On an exercise bike, a prop runs from the rear of the floor frame up to the back of the seat tube, so that the seat tube does not rock under the rider.

Datum: the centre of the prop's foot; x forward, z up.
- Foot: stands on a level surface at z = 0. A bracket's flat top ends at x = 4, and a floor rail 60 mm wide begins at x = 10. The prop must join both.
- Head: meets the flat rear face of the seat tube, 30 mm wide with 2.5 mm corner radii. The face crosses z = 0 at x = 238 and leans back 16 degrees. The joint is centred 299 mm up.
- Load: 1,600 N along the prop, from a 120 kg rider sitting far back.
- Washed and coated with the frame; sweat drips on it.
- 3,000 a year.

The two joints set a lean of 27 degrees and 335 mm on the axis. Strength hardly matters: 50 x 25 x 1.5 tube has 211 mm² of section, so 1,600 N gives 8 MPa. The joints choose the size. A width of 25 matches the flat of the seat tube's 30 mm face between its corner radii and leaves room for a weld bead on each side. A depth of 50 makes the foot 56 mm long when cut level, so it stands on both the bracket and the rail and ties them together.

It is stock S235 tube, sawn with one mitre at each end: 27 degrees at the foot and 47 at the head. The welds close both ends, so a 5 mm hole is drilled in the front face, 28 mm short of the seat tube, to let air out. Alone it would not drain the tube: with the frame upright it sits 238 mm above the foot, and over a quarter of a litre of wash water would stay below it. So a second 5 mm hole is drilled in the same face, 10 mm above the foot, where it clears the weld bead. About 10 ml stays below its edge and is left to the drying oven. The front face overhangs, so sweat does not run into either hole. Powder coat follows welding.

CAD program (OpenSCAD, mm):

```openscad
// Rear stay. The origin is the centre of the foot; z runs up the tube's axis,
// which leans 27 degrees forward from upright, and x points to its front face.

$fn = 96;

MAIN = [60, 30];
LEG = [50, 25];
TUBE_WALL = 1.5;
POST_WALL = 2;
TUBE_CORNER = 2.5;
VENT = 5; // lets air and water out of the welded tube
SEAT_LEAN = 16;
STAY_LEAN = 27;
SEAT_X = 292;
STAY_X = 23;
eps = 0.01;

// Where the stay's axis meets the seat tube's rear face, and the mitre there
END = ((SEAT_X - STAY_X) * cos(SEAT_LEAN) - MAIN[0] / 2) / sin(SEAT_LEAN + STAY_LEAN);
END_MITRE = 90 - SEAT_LEAN - STAY_LEAN;

module bar(width, depth, corner) {
    offset(r = corner)
        square([width - 2 * corner, depth - 2 * corner], center = true);
}

module tube() {
    translate([0, 0, -LEG[0]])
        linear_extrude(height = END + 2 * LEG[0])
            difference() {
                bar(LEG[0], LEG[1], TUBE_CORNER);
                bar(LEG[0] - 2 * TUBE_WALL, LEG[1] - 2 * TUBE_WALL, TUBE_CORNER - TUBE_WALL);
            }
}

// Side view between the two mitres, wider than the tube
reach = LEG[0];
foot = reach * tan(STAY_LEAN);
head = reach * tan(END_MITRE);

module mitres() {
    rotate([90, 0, 0])
        linear_extrude(height = 2 * LEG[1], center = true)
            polygon([[-reach, -foot], [reach, foot], [reach, END - head], [-reach, END + head]]);
}

// The lower hole drains the foot, the upper one lets air out
module vents() {
    depth = POST_WALL + 0.5;
    for (z = [24, 280])
        translate([LEG[0] / 2 - depth, 0, z])
            rotate([0, 90, 0])
                cylinder(h = depth + eps, d = VENT);
}

difference() {
    intersection() {
        tube();
        mitres();
    }
    vents();
}
```
